Needed 1,500 times a year, this nut turns the rotation of an M4 x 0.5 stainless feed screw, up to 120 rpm, into the slow stroke of a roughness tester's carriage, against at most 2 N. It sits in a pocket of the carriage's saddle with 5.1 mm between the two walls it pushes on, a flat roof 4.3 mm above the screw's axis and, to one side, a half-round end that begins 3.8 mm from it; the pocket is open below, where the frame's floor is 4.5 mm from the axis, and on the other side, where a fixed plate is 5.5 mm away. The screw may be slightly bent, so the nut has to follow it by 0.3 mm up and sideways without steering the saddle, yet must not turn with it.

The nut should push and do nothing else, so I make it a plain loose block, 5 x 7 x 8 mm, with the thread through its middle. It is sawn from flat brass bar and tapped in a jig. Brass C360 taps cleanly and runs well on a stainless screw with a little grease.

Its 5 mm length fills the 5.1 mm pocket, so the pocket adds only 0.1 mm of lost motion when the stroke reverses. It also gives 5 / 0.5 = 10 turns of thread, plenty for 2 N.

The top is 4 mm above the axis and the side 3.5 mm from it, which leaves the 0.3 mm of float under the roof and before the round end. The block cannot spin: its corners are √(3.5² + 4²) = 5.3 mm from the axis, and the roof is only 4.3 mm away. Below, it clears the frame's floor by 0.5 mm.

CAD program (build123d, mm):

```python
"""Feed nut."""

from build123d import *

NUT = (5, 7, 8)
SCREW_D = 4
DOWN = (Align.CENTER, Align.CENTER, Align.MAX)


def facing(way, at):
    """The plane of a face that looks along a way, such as "-X"."""
    axis = Vector([way[1] == name for name in "XYZ"])
    return Plane(axis * at, z_dir=axis if way[0] == "+" else -axis)


def holes(way, points, d, depth):
    """Sinks holes into the face that looks along a way."""
    with Locations([Pos(point) * facing(way, 0).location for point in points]):
        Cylinder(d / 2, depth, align=DOWN, mode=Mode.SUBTRACT)


with BuildPart() as nut:
    Box(*NUT)
    holes("+X", [(NUT[0] / 2, 0, 0)], SCREW_D, NUT[0])

result = nut.part
```
